Inside the sealed, dry box of a pool robot lies a battery of 1.1 kg. The owner turns the robot upside down to rinse it, so something must hold the battery on the floor of the box. Heights are from the tops of two screw bosses.

- Bosses: 88 mm either side of the battery's middle, for 3.5 mm thread-forming screws.
- Battery: its cells' tops lie at 45.4 mm. Along the line of the bosses it reaches 69.2 mm each way, and a circuit board on one end reaches 75.2 mm.
- Free width on top of the cells: 43 mm.
- A foam pad, 128 x 18 x 4 mm, goes between and must be squeezed.
- Three motors hang above. One is over the middle, at 53 mm. The other two lie over the ends; within 9 mm of the bosses' line their undersides are at 51.8 mm from 34 mm out, and at 51.4 mm from 71 mm out.
- Load: 2 g upside down, 22 N.
- 50,000 a year.

Only 6.4 to 7.6 mm lies between cells and motors, and the pad wants part of it. A plastic bridge would have to be thick, so a thin steel hat section does the job: 1.2 mm sheet, 18 mm wide like the pad. Its crown's underside lies at 48.2 mm, which squeezes the 4 mm pad to 2.8 mm and leaves 3.6 mm below the middle motor and 2 mm below the outer two.

The legs stand 78 mm from the middle, 2.8 mm clear of the circuit board. The feet run out to 95 mm, with 4 mm holes at 88 mm.

With 22 N spread over the pad and the crown taken as simply supported, the moment is 11 x (78 - 32) = 506 N mm. The section's 4.3 mm³ gives about 117 N/mm², before the pad's own pressure. With 2.6 mm⁴ of steel, the same load bows the crown up by 2.3 mm at the middle and by 1.8 mm at the outer motors' inner ends, 34 mm out. That leaves 1.3 mm and 0.6 mm, so it touches none of them. Upside down the crown bears this load or the pad's own pressure, whichever is greater, and it would reach the outer motors at 29 N. So the pad's foam must be soft, and press with less than 12 kPa at 2.8 mm. The flat crown has no bead, so a much harder blow would bend it.

Galvanised sheet is enough in a dry box. At this volume a progressive die pierces, trims and bends it in one run, with inside radii of 1.5 mm.

CAD program (build123d, mm):

```python
"""Battery strap. A hat section over the pack; z = 0 is the underside of its crown."""

import math
from build123d import *

SUB = Mode.SUBTRACT
UP = (0, 0, 1)
SIDES = (-1, 1)  # left, right
strap_z, strap_foot_z, strap_y, strap_screw_y, strap_tip, strap_t, strap_w, strap_r = 84.2, 36, 78, 88, 95, 1.2, 18, 1.5


def slope(degrees):
    return math.tan(math.radians(degrees))


def posts(points, way, d, length, draft=0.0, mode=Mode.ADD):
    """Round bosses or holes, d across at each point, that narrow by the draft as they run along the way."""
    low = (Align.CENTER, Align.CENTER, Align.MIN)
    with Locations(*[Plane(p, z_dir=way) for p in points]):
        if draft:
            return Cone(d / 2, d / 2 - length * slope(draft), length, align=low, mode=mode)
        return Cylinder(d / 2, length, align=low, mode=mode)


drop = strap_foot_z - strap_z
with BuildPart() as strap:
    with BuildSketch(Plane.XZ) as section:
        half = [(strap_y + strap_t, strap_t), (strap_y + strap_t, drop + strap_t), (strap_tip, drop + strap_t), (strap_tip, drop), (strap_y, drop), (strap_y, 0)]
        Polygon(*[(-x, z) for x, z in half], *half[::-1], align=None)
        corners = lambda x, z: [v for v in section.vertices() if math.isclose(abs(v.X), x) and abs(v.Y - z) < 0.01]
        fillet(corners(strap_y, 0) + corners(strap_y + strap_t, drop + strap_t), strap_r)
        fillet(corners(strap_y + strap_t, strap_t) + corners(strap_y, drop), strap_r + strap_t)
    extrude(amount=strap_w / 2, both=True)
    posts([(s * strap_screw_y, 0, drop) for s in SIDES], UP, 4, strap_t, mode=SUB)

result = strap.part
```
